The supply cable of an outdoor car charger enters through a round hole, and this part closes the gap around it.

- Hole: 24 mm diameter in a 2.5 mm plastic wall, facing down.
- Outside the wall the cable lies in a channel that leaves 13.2 mm of room from the hole's axis.
- Cable: anything from 8 to 22 mm. The usual one, five cores of 10 mm², is 18.4 mm; show the part as fitted to it.
- One part for all cables, adapted on site with a knife.
- The cable is clamped just inside the hole, so there is no pull on this part. The clamp lays every cable on ribs, with its back 10.4 mm from the hole's axis, toward the house wall.
- Outdoors, -30 to +40 °C. 100,000 a year.

One part for 8 to 22 mm means that the installer chooses the size. I use a stepped cone that he cuts off at the foot of the first step at least 1 mm smaller than his cable, with the knife flat on the ledge there. The steps are 19, 17, 15, 13, 11, 9 and 7 mm inside, each 1.1 mm high. On the 18.4 mm cable the cut is at 17 mm, which grips by 0.7 mm a side on average. A step is stretched most, by about 40%, when a cable just under 10 mm goes through the 7 mm one, and EPDM bears that.

The material is EPDM, for weather and stretch, moulded as a closed cone. Its wall is 0.9 mm, thin enough to cut and to stretch over the cable.

In the hole a 24.6 mm neck sits tight between a flange and an inner lip. The flange is 26.2 mm across, which just fits the channel. The hole presses the neck in by 0.3 mm a side, which would close a 22 mm throat to about 21.3 mm, too tight for the thickest cable. So the throat is moulded at 22.7 mm, which leaves 22 mm in the hole. The cone points outward and down.

The clamp holds the usual cable 1.2 mm off the hole's axis and an 8 mm cable 6.4 mm off. Steps centred on the hole would grip them by only 0.7 and 0.5 mm a side, so the cone could gape on one side. The steps are therefore moved toward the house wall, the 19 mm step by 0.5 mm and each smaller one by 0.95 mm more, and a dimple in the flange marks that side. The usual cable then presses 0.45 mm into its step at the back and 0.95 mm at the front, and no cable from 8 to 22 mm has less than 0.3 mm anywhere. This holds only if the step is at least 1 mm smaller than the cable.

The throat is moved 0.6 mm the other way, because the clamp holds a 22 mm cable that far off the axis, away from the house wall. This leaves the neck only 0.35 mm thick there, and samples must show that it doesn't tear when it is fitted. The lip's end is as wide as the neck, because the throat would cut through a narrower one on that side.

CAD program (build123d, mm):

```python
"""Sealing plug. As fitted: cut off at the foot of the first step that is at least 1 mm smaller than the cable.

Drawn upside down: z = 0 is the outer face of the plastic wall, and z points out of the hole, which is down when mounted.
y points away from the house wall.
"""

from build123d import *

CUT = Mode.SUBTRACT
WALL = 2.5
ENTRY_D = 24
CABLE_D = 18.4
THROAT, PLUG_BORES, PLUG_STEP = 22.7, (19, 17, 15, 13, 11, 9, 7), 1.1  # the hole closes the throat to 22
THROAT_Y, FIRST_Y, NEXT_Y = 0.6, -0.5, -0.95  # the throat, the first step and each further one follow the clamped cables
LID, SKIN = 1.5, 0.9  # where the first step begins; the cone's wall
PLUG_CUT = max(d for d in PLUG_BORES if d <= CABLE_D - 1)
LEDGE = LID + SKIN + PLUG_STEP * PLUG_BORES.index(PLUG_CUT)  # guides the knife


def shape(*corners):
    """A polygon, anticlockwise; a third number rounds that corner."""
    with BuildSketch() as s:
        Polygon(*[c[:2] for c in corners], align=None)
        for x, y, r in (c for c in corners if len(c) > 2):
            fillet(s.vertices().sort_by_distance((x, y, 0))[0], r)
    return s.sketch


def turned(*profile, at=(Location(),), mode=Mode.ADD):
    """Revolves (radius, z) corners about z."""
    solid = revolve(Plane.XZ * shape(*profile), Axis.Z, mode=Mode.PRIVATE)
    add([place * solid for place in at], mode=mode)


PLUG_RIM = [(0, -WALL - 2), (ENTRY_D / 2 + 0.3, -WALL - 2), (12.9, -WALL - 0.5), (12.9, -WALL),
            (ENTRY_D / 2 + 0.3, -WALL), (ENTRY_D / 2 + 0.3, 0), (13.1, 0), (13.1, LID + SKIN), (0, LID + SKIN)]


def plug_steps(wall, mode=Mode.ADD):
    for k, d in enumerate(PLUG_BORES):
        r, end = d / 2 + wall, LID + PLUG_STEP * (k + 1) + wall
        turned((0, 0), (r, 0), (r, end), (0, end), at=[Pos(0, FIRST_Y + NEXT_Y * k)], mode=mode)


def plug_bore(mode):
    turned((0, -WALL - 3), (THROAT / 2, -WALL - 3), (THROAT / 2, LID), (0, LID), at=[Pos(0, THROAT_Y)], mode=mode)
    plug_steps(0, mode)


def sealing_cone():
    """As moulded: a closed, stepped cone for cables of 8 to 22."""
    with BuildPart() as p:
        turned(*PLUG_RIM)
        plug_steps(SKIN)
        plug_bore(CUT)
        turned((0, 1.9), (0.8, 1.9), (0.8, 3), (0, 3), at=[Pos(0, -12)], mode=CUT)  # dimple that marks the side of the house wall
    return p.part


with BuildPart() as p:
    add(sealing_cone())
    turned((0, LEDGE), (ENTRY_D, LEDGE), (ENTRY_D, 20), (0, 20), mode=CUT)

result = p.part
```
